- Left part of the rear window of a robot cabinet. People look through it, and a dropped or thrown tool must not shatter it.
- Datum: middle of the cabinet's width, at the frame's underside; left is negative.
- Opening: from −400 to the joint with the right pane at −53, heights 50 to 940. The frame is welded, and its members and strips may stand 3 off either way.
- It lies on steel strips 20 wide round the opening, 8 inside the cabinet's rear skin.
- M4 threads in the strips: at −390, heights 125, 495 and 865; at −220, heights 60 and 930.
- Two clamps join it to the right pane with M5 screws at −78, heights 158 and 826. They are made for a 6 mm pane.
- Room temperature may vary by 20 K either way.
- 40 a year.

Polycarbonate takes a blow that would break glass or acrylic, and it stays clear. The clamps ask for 6 mm, which leaves the pane 2 mm inside the rear skin.

It grows more than the steel behind it. Over the 870 mm between the lowest and highest screws, the difference at 20 K is about 870 × 55 × 10⁻⁶ × 20 = 0.96 mm, or 0.48 mm at each end. The M4 holes are 6 mm, which gives 1 mm all round. The edges stand 1 mm inside the opening and 0.6 mm from the joint's middle, so for a true frame the pane measures 345.4 × 888 mm. The clamp holes are 6.6 mm.

A pane cut to the nominal frame might not go in. A welded member that stands 3 mm inwards would overlap its edge by 2 mm, and beside the growth M4 holes of 5 mm would leave only 0.02 mm for threads that may lie 3 mm off. So the opening and the threads are measured on each frame, from the datum, and written into the program's lists OPENING and THREADS before the pane is cut. Its edges then follow that opening, and its M4 holes those threads, under nylon washers 12 mm across. That leaves 0.52 mm all round at the holes, and about as much at the edges, for errors of measuring. Below, both lists hold the nominal places. Each pane fits only its own frame, so the measurements are kept for a spare.

The router cuts outline and holes from sheet in one hold on its vacuum table. No liquid thread locker may be used here, as it cracks polycarbonate.

The model, in build123d:

```python
"""Rear pane left, drawn lying flat: x is as in the brief, y is the height, and the outer face lies on z = 0."""

from build123d import *

PANE_T = 6
PITCH = {3: 0.5, 4: 0.7, 5: 0.8, 6: 1, 8: 1.25}
CLEAR = {3: 3.4, 4: 4.5, 5: 5.5, 6: 6.6, 8: 9}
DOWN = (Align.CENTER, Align.CENTER, Align.MAX)
CENTRE = [(0, 0)]


def grid(us, vs):
    return [(u, v) for u in us for v in vs]


def pair(half, middle=0):
    return middle - half, middle + half


def facing(way, level, spots=CENTRE):
    """Places on the face that looks along way ("+X" to "-Z") and lies at level; a spot gives the two other coordinates."""
    k = "XYZ".index(way[1])
    normal = [int(way[0] + "1") * (i == k) for i in range(3)]
    return [Location(Plane((*spot[:k], level, *spot[k:]), x_dir=(k != 0, k == 0, 0), z_dir=normal)) for spot in spots]


def hole(kind, places, d, depth, lead=0):
    """Sinks a hole into a face at each place, with a lead-in if it guides something."""
    with Locations(*places):
        Cylinder(d / 2, depth, align=DOWN, mode=Mode.SUBTRACT)
        if lead:
            Cone(d / 2, d / 2 + lead, lead, align=DOWN, mode=Mode.SUBTRACT)
        if kind == "blind thread":  # the core hole runs on for three pitches
            Cylinder((d - PITCH[d]) / 2, depth + 3 * PITCH[d], align=DOWN, mode=Mode.SUBTRACT)


def drill(places, d, depth):
    hole("plain", places, d, depth)


def slab(sketch, axis, start, end, mode=Mode.ADD):
    """Extrudes a sketch, drawn in the two other coordinates, along that axis from start to end."""
    plane, way = {"X": (Plane.YZ, 1), "Y": (Plane.XZ, -1), "Z": (Plane.XY, 1)}[axis]
    return extrude(plane.offset(way * min(start, end)) * sketch, amount=abs(end - start), dir=plane.z_dir * way, mode=mode)


def figure(corners):
    """A polygon, counter-clockwise; a third number rounds that corner."""
    with BuildSketch() as sketch:
        Polygon(*[corner[:2] for corner in corners], align=None)
        for corner in corners:
            if len(corner) > 2:
                fillet(sketch.vertices().sort_by_distance((*corner[:2], 0))[0], corner[2])
    return sketch.sketch


REAR_JOINT_X = -53
REAR_CLAMP_ZS = (158, 826)
REAR_CLAMP_SCREWS = grid(pair(25), [0])
side = -1

# Write each welded frame's measured places into these two lists before its pane is cut; here they are nominal
OPENING = [(-400, 50), (REAR_JOINT_X, 50), (REAR_JOINT_X, 940), (-400, 940)]  # two corners, and the rails' heights at the joint
THREADS = [(-390, 125), (-390, 495), (-390, 865), (-220, 60), (-220, 930)]
GAPS = [(1, 1), (-0.6, 1), (-0.6, -1), (1, -1)]  # from each point of the opening to the pane's corner

with BuildPart() as pane:
    slab(figure([(x + u, y + v, 1) for (x, y), (u, v) in zip(OPENING, GAPS)]), "Z", 0, PANE_T)
    drill(facing("+Z", PANE_T, THREADS), 6, PANE_T)  # room for growth and for errors of measuring
    drill(facing("+Z", PANE_T, grid([REAR_JOINT_X + side * REAR_CLAMP_SCREWS[1][0]], REAR_CLAMP_ZS)), CLEAR[6], PANE_T)

result = pane.part
```
